The back and sides of a station's tail column, which holds one end of a turning frame.

- Datum: top of the column's foot plate, on the centreline of the back.
- Column: 284 mm wide and 200 mm deep over all. A front plate, 278 mm wide and 15 mm thick, carries the bearing. A lid closes the top at 757 mm. All are welded.
- Shaft axis at 665 mm. Two brush holders, 88 by 76 by 50 mm, go in here from behind, one at a time, and are screwed down.
- Welding-return socket at 125 mm, on a plate that comes off.
- Both places get a cover of 194 by 154 mm, held by M5 screws 176 by 136 mm apart.
- Load: about 1.7 kN down from the frame.
- Spatter and dust outside; 240 a year.

I make back and sides from one S235 sheet, 6 mm thick, bent to a U. Two bends replace two long seams and pull less than welds would. The legs are 185 mm deep and end on the front plate's back. That plate is 6 mm narrower than the column, so half of each leg's edge stays free as a ledge for the weld.

The weight is no trouble: 1.7 kN on some 2,900 mm² of steel beside a window is under 1 MPa. The 6 mm are there for the M5 threads, tapped straight into the back, and for stiffness round the openings.

Two equal windows, 160 by 120 mm with 10 mm corners, lie behind the shaft and at the return socket. A brush holder passes with room for a hand tool. The covers lap each edge by 17 mm. The windows are laser-cut in the flat, before bending.

The part in build123d (millimetres):

```python
"""Tail shell. The origin lies on the back's outer face at mid-height, 378.5 above the foot plate's top; y points down, z toward the front plate. STATION_Z, RETURN_Z and TAIL.top are heights above the floor, which lies 105 below the foot plate's top."""

from types import SimpleNamespace as Sizes
from build123d import *

STATION_Z = 770


def corners(width, height):
    return [(i * width / 2, j * height / 2) for i in (-1, 1) for j in (-1, 1)]


def shifted(points, by):
    return [(x + by[0], y + by[1]) for x, y in points]


TUBE = 70
TAB = Sizes(length=140, width=80, thick=10, hole=14, out=50)
BED_TOP = TAB.thick + TUBE
COLUMN = Sizes(width=284, depth=200, thick=6, front=-1240, top=616, port=50, port_z=155, lead=10)
TAIL = Sizes(front=930, top=868, plate=15, hole=66, foot=10, pad=15, width=350, m=12)
TAIL_Z = BED_TOP + TAIL.pad + TAIL.foot
TAIL_COVER = Sizes(width=194, height=154, thick=3, window=(160, 120, 10), screws=corners(176, 136), m=5)  # over the brushes; the return plate has the same outline and window
RETURN_Z = 230  # the socket for the welding return, on a plate that comes off the tail's back with it
ADD = Mode.ADD
CUT = Mode.SUBTRACT
XY, MIDDLE = Plane.XY, [(0, 0)]


def spots(plane, points):
    return [plane.location * Pos(x, y) for x, y in points]


def rod(plane, d, z0, z1, points=MIDDLE, mode=ADD):
    with Locations(*spots(plane.offset((z0 + z1) / 2), points)):
        Cylinder(d / 2, abs(z1 - z0), mode=mode)


def outline(points, radius=0):
    with BuildSketch(mode=Mode.PRIVATE) as shape:
        area = sum(a[0] * b[1] - b[0] * a[1] for a, b in zip(points, points[1:] + points[:1]))
        Polygon(*(points if area > 0 else points[::-1]), align=None)
        if radius:
            fillet(shape.vertices(), radius)
    return shape.sketch.face()


def oblong(width, height, radius=0, x=0, y=0):
    return outline([(x + i * width / 2, y + j * height / 2) for i, j in ((-1, -1), (1, -1), (1, 1), (-1, 1))], radius)


def prism(shape, z0, z1, plane=XY, mode=ADD, taper=0):
    """An outline at z0, drawn to z1."""
    face = plane.offset(z0) * (shape if (shape.normal_at().Z > 0) == (z1 > z0) else -shape)
    extrude(face, abs(z1 - z0), taper=taper, mode=mode)


def channel(width, leg, length, thick):
    """Sheet bent to a U: the web lies on z = 0, the bends run along y."""
    with BuildSketch(Plane.XZ, mode=Mode.PRIVATE) as cut:
        add(oblong(width, 2 * leg, 2 * thick + thick / 2, y=leg))
        add(oblong(width - 2 * thick, 2 * leg - 2 * thick, thick + thick / 2, y=leg), mode=CUT)
        add(oblong(2 * width, 2 * leg, y=2 * leg), mode=CUT)
    extrude(cut.sketch, length / 2, both=True)


TAIL_HEIGHT = TAIL.top - COLUMN.thick - TAIL_Z
TAIL_AXIS = (0, (TAIL_Z + TAIL.top - COLUMN.thick) / 2 - STATION_Z)
TAIL_WINDOWS = [TAIL_AXIS, (0, TAIL_AXIS[1] + STATION_Z - RETURN_Z)]  # to the brushes, and for the return socket
TAIL_COVER_HOLES = [hole for window in TAIL_WINDOWS for hole in shifted(TAIL_COVER.screws, window)]

with BuildPart() as shell:
    channel(COLUMN.width, COLUMN.depth - TAIL.plate, TAIL_HEIGHT, COLUMN.thick)
    for window in TAIL_WINDOWS:
        prism(oblong(*TAIL_COVER.window, *window), 0, COLUMN.thick, mode=CUT)
    rod(XY, TAIL_COVER.m, 0, COLUMN.thick, TAIL_COVER_HOLES, CUT)

result = shell.part
```
